Wanted: a cover for the top of a drone's rotor pod, over the motor's end and round the rotor spindle. It must let cooling air through to the motor.

Datum: rotor axis at the pod's flat top; u outward, t across, z up, in mm. The flat runs from u -26.5 to 19.5. The openings to be covered lie between u -23 and 12.3.

The motor stands at u -16.2, 12 long in u and 15.5 in t; its terminals reach z 4.2. On the axis a fixed bearing tube, 8 across, ends at z 10.3. Above it turns a collar 9 across, whose flange lies from z 11 to 12.5. The cover is already on the pod when that is lowered over the finished spindle, collar included. Blades sweep past from z 15 up.

Two 1.7 x 6 screws come from below through the 1 mm top at (0, ±9). Volume is 240,000 a year.

Nothing loads this cover, so it is a 1 mm ABS moulding, 10.5 mm tall. That puts its top 0.5 mm under the turning collar's flange and well below the blades.

A cone surrounds the spindle, 15.5 mm in radius at the foot and 13 on top, and a hood runs from it over the motor. The hole on the axis is 9.8 mm, so the 9 mm collar passes with 0.4 mm all round. A chamfer inside leads it through as the pod comes down.

Air passes through three upright vents in each flank, one in the hood's end, an opening 9.6 mm wide and 3.8 mm tall at the foot of that end, and a window over the motor. Slides form the side vents. Two bosses take the screws, which reach 5 mm into them. No screw shows from outside.

The model, in build123d:

```python
"""Motor cap."""

import math
from build123d import *

WALL = 1
CORE_DRAFT = 0.7                # degrees, bosses and ribs
PILOT_D = 1.35
PILOT_DEPTH = 6
BOSS_D = 3.7
RIB = 0.9
CAP_H, CAP_R, CAP_U = 10.5, (15.5, 13), 1.2                         # radius at the foot and on top
CAP_HOOD = [((-24.8, 7.2), (-6, 13.5)), ((-20, 5.5), (-4.5, 10.7))]     # u, t at the foot and on top
CAP_WINDOW = [(-18.4, 4.2), (-9.5, 7)]                              # u, t
CAP_VENTS_U, CAP_VENT = (-17.4, -14, -10.6), (1.8, 5)
CAP_SCREWS = [(0, 9), (0, -9)]
SPACER_D = 9
CAP_HOLE_D = SPACER_D + 0.8


def slope(degrees):
    return math.tan(math.radians(degrees))


def both_edges(half):
    """An outline that is symmetric about its second coordinate's zero."""
    return [*half, *((a, -b) for a, b in reversed(half))]


def inset(rings, wall, past=None):
    """The sections of the room inside a loft. With past, each section's last edge is the open rim, and the room runs so far beyond it."""
    rooms = []
    for i, ring in enumerate(rings):
        before, after, n = rings[max(i - 1, 0)], rings[min(i + 1, len(rings) - 1)], len(ring)
        axis = sum((ring[j - 1].cross(ring[j]) for j in range(n)), Vector()).normalized()
        edges = []
        for j in range(n):
            k = (j + 1) % n
            along = (ring[k] - ring[j]).normalized()
            inward = axis.cross(along)
            normal = along.cross(after[j] + after[k] - before[j] - before[k]).normalized()
            edges.append((inward, -past if past and k == 0 else wall / abs(normal.dot(inward))))
        room = []
        for j in range(n):
            (m1, d1), (m2, d2) = edges[j - 1], edges[j]
            mean, turn = (m1 + m2) / 2, (m1 - m2) / 2
            room.append(ring[j] + mean * ((d1 + d2) / 2 / mean.dot(mean)) + turn * ((d1 - d2) / 2 / (turn.dot(turn) + 0.015)))
        rooms.append(room)
    return rooms


def faceted(rings):
    """A solid with straight edges from each closed section to the next."""
    return Solid.make_loft([Wire.make_polygon(ring) for ring in rings], ruled=True)


def stack(*levels):
    """A faceted solid through outlines (h, [(x, y), ...])."""
    return faceted([[(x, y, h) for x, y in outline] for h, outline in levels])


def post(at, start, end, d, draft=CORE_DRAFT):
    """A round post, d across at the height start, that widens by its draft toward the height end."""
    wide = d + 2 * abs(end - start) * slope(draft)
    plane = Plane((*at, start), x_dir=(1, 0, 0), z_dir=(0, 0, end - start))
    return Solid.make_cone(d / 2, wide / 2, abs(end - start), plane) if draft else Solid.make_cylinder(d / 2, abs(end - start), plane)


def web(a, b, start, end, thick=RIB, draft=CORE_DRAFT):
    """A straight rib from a to b, thick at the height start, that thickens by its draft toward the height end."""
    a, b = Vector(a), Vector(b)
    along = (b - a).normalized()
    across = Vector(-along.Y, along.X)
    levels = []
    for h in (start, end):
        more = abs(h - start) * slope(draft)
        corners = [p + along * (way * more) + across * (side * (thick / 2 + more)) for p, way, side in ((a, -1, -1), (b, 1, -1), (b, 1, 1), (a, -1, 1))]
        levels.append((h, [(p.X, p.Y) for p in corners]))
    return stack(*levels)


def pilot(at, mouth, way, depth=PILOT_DEPTH, draft=0.0):
    """The cored hole of a thread-forming screw, with its lead-in; way is +1 upward or -1 downward."""
    outline = [(0, 0), (PILOT_D / 2 + 0.25, 0), (PILOT_D / 2, 0.3), (PILOT_D / 2 - depth * slope(draft), depth), (0, depth)]
    return Solid.revolve(Face(Wire.make_polygon([(at[0] + r, at[1], mouth + way * z) for r, z in outline])), 360, Axis((*at, 0), (0, 0, 1)))


def grown(outline, by):
    """A convex outline with each side moved out."""
    return [(p.X, p.Y) for p in inset([[Vector(x, y, h) for x, y in outline] for h in (0, 1)], -by)[0]]


def stack_along(plane, outline, start, end):
    """A window that widens by its draft from start to end along the plane's normal."""
    return faceted([[plane.offset(at).from_local_coords(p) for p in grown(outline, abs(at - start) * slope(1))] for at in (start, end)])


def cap_body(wall=0.0):
    """A cone round the bearing with a hood over the motor, or the room inside them."""
    side = wall * 1.05
    with BuildPart() as body:
        with Locations((CAP_U, 0)):
            Cone(CAP_R[0] - side, CAP_R[1] - side, CAP_H, align=(Align.CENTER, Align.CENTER, Align.MIN))
        add(stack(*((h, grown(both_edges(hood), -side)) for h, hood in zip((0, CAP_H), CAP_HOOD))))
        if wall:
            split(bisect_by=Plane.XY.offset(CAP_H - wall), keep=Keep.BOTTOM)
    return body.part


def cap_room():
    with BuildPart() as room:
        add(cap_body(WALL))
        add([post(at, 0, CAP_H, BOSS_D) for at in CAP_SCREWS], mode=Mode.SUBTRACT)
        add([web((u, t), (u, 1.5 * t), 0.5, CAP_H, 2) for u, t in CAP_SCREWS], mode=Mode.SUBTRACT)
        add([pilot(at, 0, 1, CAP_H - WALL) for at in CAP_SCREWS])
        add(post((0, 0), CAP_H - 0.4, CAP_H - WALL - 0.1, CAP_HOLE_D, 45))      # leads the collar (SPACER_D) through as the pod comes down
        # Air opening through the wall at the foot of the hood's end
        u = CAP_HOOD[0][0][0]
        add(stack((0, both_edges([(u - 1, 4.8), (u + 3.5, 4.8)])), (3.8, both_edges([(u - 1, 3.6), (u + 3.5, 3.6)]))))
    return room.part


def cap_vents():
    """Those of the left side, of the right side and of the hood's end."""
    w, high = CAP_VENT
    def vent(at, h, high):
        return [(at, h - high / 2), (at + w / 2, h - high / 5), (at + w / 2, h + high / 5), (at, h + high / 2), (at - w / 2, h + high / 5),
                (at - w / 2, h - high / 5)]
    left = [stack_along(Plane.XZ, vent(u, CAP_H / 2 + 0.3, high), -3, -16) for u in CAP_VENTS_U]
    return left, [tool.mirror(Plane.XZ) for tool in left], [stack_along(Plane.YZ, vent(0, CAP_H - 3.6, 3), -19, -27)]


def cap_top_holes():
    with BuildPart() as holes:
        with BuildSketch(Plane.XY.offset(CAP_H - WALL - 0.1)):
            Circle(CAP_HOLE_D / 2)
            window = Polygon(*both_edges(CAP_WINDOW)[::-1], align=None, mode=Mode.PRIVATE)
            add(window.faces()[0].fillet_2d(1.5, window.vertices()))
        extrude(amount=1.5)
    return holes.solids()


with BuildPart() as cap:
    add(cap_body())
    add(cap_room(), mode=Mode.SUBTRACT)
    add(cap_top_holes(), mode=Mode.SUBTRACT)
    add([tool for side in cap_vents() for tool in side], mode=Mode.SUBTRACT)

result = cap.part
```
